- Closes the box turret of a toy tank and serves as the shelf for its battery holder.
- Datum: middle of the turret's top, x aft, y across.
- Four walls, 3 mm thick, 86 x 47 mm over their outer faces. The middle of each has a notch in its top edge, 10.25 mm wide and 3 mm deep.
- Two motor plates, 3 mm thick, stand inside at y = ±10.9. Each ends in a tenon 10 mm wide, centred at x = 0, that comes level with the tops of the walls.
- A battery holder, 58 x 32 mm, is stuck on top, centred at x = -7.5. It needs a flat bed.
- Load: the toy's 170 g, if a child lifts it by the holder.
- 3,000 a year; indoors; coloured on top without paint.

A lid laid over the walls would rest on their edges alone. I let this one down between them, so that its whole rim can be glued to their inner faces. The body is 79.75 x 40.75 mm, 0.25 mm smaller than the space inside the walls.

Four tabs, each 10 mm wide, reach out to 86 and 47 mm and rest in the notches. They set the height, so a child can't push the roof in too far, and the top ends level with the walls.

Two mortises of 10.25 x 3.25 mm take the motor plates' tenons, which ties the motor to the roof as well. The tenons finish flush, so the battery holder can cover them and still lie flat.

The panel is 3 mm MDF, laser-cut, with its foil upward. The toy's weight, 1.7 N, is a small load for glue along the rim and at six joints.

The model, in build123d:

```python
"""Roof, foil upward. z = 0 is its underside, 3 mm below the turret's top; x and y are as in the brief."""

from build123d import *

BOARD = 3  # MDF, sold with an orange foil on one face
PLAY = 0.25  # of a tab in its slot, filled by glue
TAB = 10  # tabs of the roof and of the turret's walls
TURRET_L = 86
TURRET_W = 47
CASE_T = 18.8
PLATE_PITCH = CASE_T + BOARD

with BuildPart() as roof:
    with BuildSketch():
        Rectangle(TURRET_L - 2 * BOARD - PLAY, TURRET_W - 2 * BOARD - PLAY)
        Rectangle(TURRET_L, TAB)
        Rectangle(TAB, TURRET_W)
        with GridLocations(0, PLATE_PITCH, 1, 2):  # mortises for the motor plates, under the holder
            Rectangle(TAB + PLAY, BOARD + PLAY, mode=Mode.SUBTRACT)
    extrude(amount=BOARD)

result = roof.part
```
